Water enters each lift-out filter basket of a pool robot from below. When the pump stops or the basket is lifted, the debris must not fall back out.

Heights are from the underside of the basket's floor:
- The basket's inlet is a chimney, 22.8 × 106.8 mm inside with 6.2 mm corners, narrowing upward by 1 degree a side and ending at 18 mm.
- A fixed collar on the robot enters from below and reaches up to 6 mm. It is 21.1 × 105.1 mm at the robot's floor, 20.8 × 104.8 mm at a height of 1 mm, and tapers from there to 17.8 × 101.8 mm at its end. It should seal without a catch each time the basket drops in.
- The robot's floor lies 7 mm below the basket's.
- Flow is about 7.5 m³/h, with leaves and sand.
- The part must come out for cleaning, without tools.
- Chlorinated water; 60,000 a year.

A hinged flap would jam on a leaf, so the valve is a limp sleeve that flattens upward into two lips. Inflow pushes them apart; water trying to run back presses them together.

It is pressed in silicone, which stays soft in chlorinated water, with a wall of only 1.2 mm, which thins to about 0.95 mm at the lips. The lips stand 66 mm above the basket's floor. Inside they measure 101.7 × 1.9 mm, a girth of 206 mm, enough to open well past the inlet's 1,500 mm². The suction this takes must be tested.

A 2 mm flange lies under the basket's floor, and a bead standing out 0.8 mm snaps over the chimney's top. Between them they hold the sleeve, yet it strips out by hand.

The lower bore is about 0.4 mm narrower than the collar, which stretches the flange on entering. Above the flange the chimney leaves the sleeve no room to stretch: its 1.2 mm wall is squeezed into about 1.0 mm. The basket's own weight can't do this. Squeezing soft silicone (about 1 MPa) by 18% over some 340 mm² takes about 60 N, which at a friction of 0.3 means a push of nearly 20 N, and the basket weighs only about 4 N. As drawn, it stays a little high on the collar and misses the need to seal by dropping in. The sleeve's outside must be cut back by 0.3 mm over the first 3 mm above the flange: its wall, 0.9 mm there, then has room to stretch over the collar as the flange does. Whether the basket then comes fully down and seals must be tested. The mould's core is a simple blade, from which the sleeve strips. Bead and flange are on the outside, where the mould's two halves open sideways.

The model, in CadQuery:

```python
"""Inlet valve; the underside of the basket's floor is at z = 22, the chimney's middle at y = 52."""

import math
import cadquery as cq

DRAFT = 1
INLET_Y = 52
INLET_W = 16
INLET_L = 100
BASKET_FLOOR = 22


def slope(degrees):
    return math.tan(math.radians(degrees))


def outline(size, inset=0, z=0):
    """A rounded rectangle of size (width, length, radius) about the chimney's middle, moved inward by inset."""
    w, l, r = size
    x, y, r = w / 2 - inset, l / 2 - inset, r - inset
    return (
        cq.Workplane("XY", origin=(0, INLET_Y, z))
        .moveTo(r - x, -y)
        .lineTo(x - r, -y)
        .tangentArcPoint((x, r - y), relative=False)
        .lineTo(x, y - r)
        .tangentArcPoint((x - r, y), relative=False)
        .lineTo(r - x, y)
        .tangentArcPoint((-x, y - r), relative=False)
        .lineTo(-x, r - y)
        .tangentArcPoint((r - x, -y), relative=False)
        .wire()
        .val()
    )


def loft(*rings):
    return cq.Workplane(obj=cq.Solid.makeLoft(list(rings), True))


def basket_chimney(inset=0):
    return INLET_W + 11.2 - 2 * inset, INLET_L + 11.2 - 2 * inset, 8.4 - inset


BASKET_WALL = 2.2
CHIMNEY_TOP = 40
VALVE_WALL = 1.2
VALVE_FLANGE = 2


def valve_body(inset=0):
    """A limp sleeve that lines the chimney, with a bead above it and lips that the inflow opens; with an inset, its passage."""
    bead = [] if inset else [(CHIMNEY_TOP, 0), (CHIMNEY_TOP + 0.2, 0.8), (CHIMNEY_TOP + 1.5, 0.8)]
    levels = [(BASKET_FLOOR - VALVE_FLANGE - inset, 0), *bead, (CHIMNEY_TOP + 4, 0)]
    rings = [outline(basket_chimney(BASKET_WALL), inset - out + (z - BASKET_FLOOR) * slope(DRAFT), z) for z, out in levels]
    return loft(*rings, outline((3.8, INLET_L + 4, 1.7), inset, CHIMNEY_TOP + 48 + inset))


# the flange lies under the basket's floor
flange = loft(
    outline(basket_chimney(), 0, BASKET_FLOOR - VALVE_FLANGE),
    outline(basket_chimney(), VALVE_FLANGE * slope(5), BASKET_FLOOR),
)

result = valve_body().union(flange).cut(valve_body(VALVE_WALL))
```
